Inside a robot's elbow, a small motor turns the forearm through a short toothed belt. This part carries the motor and sets the belt's tension. One goes into each of 100 robots a year.

Positions are from the forearm's roll axis, looking along it.

- The motor's axis lies 47.5 mm below and must shift 2 mm up or down.
- The motor is 60 mm square, with a 50 mm spigot and four M4 × 12 screws on a 70 mm circle through its 7 mm flange.
- The housing offers two M6 threads, 42 mm to one side: one 4 mm above the axis, one 28 mm below.
- A screwdriver reaches these screws from the motor's side.
- Cables leave a 17 mm opening on the roll axis and cross the part's plane while they twist.
- The motor gives up to 2.5 N m on a belt wheel of 20.7 mm pitch radius.

Tension has to be set once and then hold, so a flat plate clamped by two screws in slots is enough. The belt's working pull is 2.5 / 0.0207 = 121 N. With as much again for the set tension, 242 N pull on the plate, 42 mm beside its screws. That turns it with 10.2 N m, and the motor's torque adds 2.5 N m. Over the 32 mm between the screws this puts 12.7 / 0.032 = 397 N sideways on each, or 415 N together with its half of the pull. A tight M6 clamps with 6 kN or more and, at a friction of 0.15, holds 900 N.

The plate is laser cut from 5 mm S235 and zinc-plated. The motor's screws leave 5 mm for their thread, more than one diameter of M4, and steel holds that safely.

The slots are 6.6 mm wide and let the plate move 4 mm in all, along the line between the two belt wheels. The motor's hole is 50.4 mm, an easy fit, because the slots set the position anyway.

The outline is an L. Its upright leg ends 18 mm beside the roll axis and the motor's part 16.5 mm below it, so the cables pass freely. The M6 heads stand 7 mm clear of the motor, which leaves room for the driver.

The model, in CadQuery:

```python
"""A4 slide: the plate that carries the motor of the forearm's roll axis, A4.

Y points up, and the roll axis stands at X 0, Y 20. The motor lies on the face at Z 5.
"""

import cadquery as cq

ELBOW_OFFSET = 20
CLEAR = {3: 3.4, 4: 4.5, 5: 5.5, 6: 6.6, 8: 9, 10: 11, 16: 17.5}
SERVO_W = {"spigot": 50, "circle": 70, "screw": 4}
SLIDE_4_BOLTS = [(-42, 24), (-42, -8)]
BELT_PITCH = 5
PULLEY_TEETH = 26
BELTS = {"A4": 225, "A5": 510, "A6": 375}  # belt lengths; this part's belt is A4
SPAN = {axis: (length - BELT_PITCH * PULLEY_TEETH) / 2 for axis, length in BELTS.items()}
SLIDE_T = 5
SLIDE_TRAVEL = 4


def motor_slide(points, r, motor, bolts, pull):
    """A plate that carries a wrist motor and moves along pull in its slots."""
    return (
        cq.Workplane("XY")
        .polyline(points)
        .close()
        .extrude(SLIDE_T)
        .edges("|Z")
        .fillet(r)
        .faces(">Z")
        .workplane(origin=(*motor, SLIDE_T))
        .hole(SERVO_W["spigot"] + 0.4)
        .polarArray(SERVO_W["circle"] / 2, 45, 360, 4)
        .hole(SERVO_W["screw"])
        .faces(">Z")
        .workplane(origin=(0, 0, SLIDE_T))
        .pushPoints(bolts)
        .slot2D(SLIDE_TRAVEL + CLEAR[6], CLEAR[6], pull)
        .cutThruAll()
    )


low = ELBOW_OFFSET - SPAN["A4"]
slide = motor_slide(
    [(30, low - 30), (30, low + 31), (-18, low + 31), (-18, 35), (-50, 35), (-50, -18), (-30, -38), (-30, low - 30)],
    4,
    (0, low),
    SLIDE_4_BOLTS,
    90,
)

result = slide
```
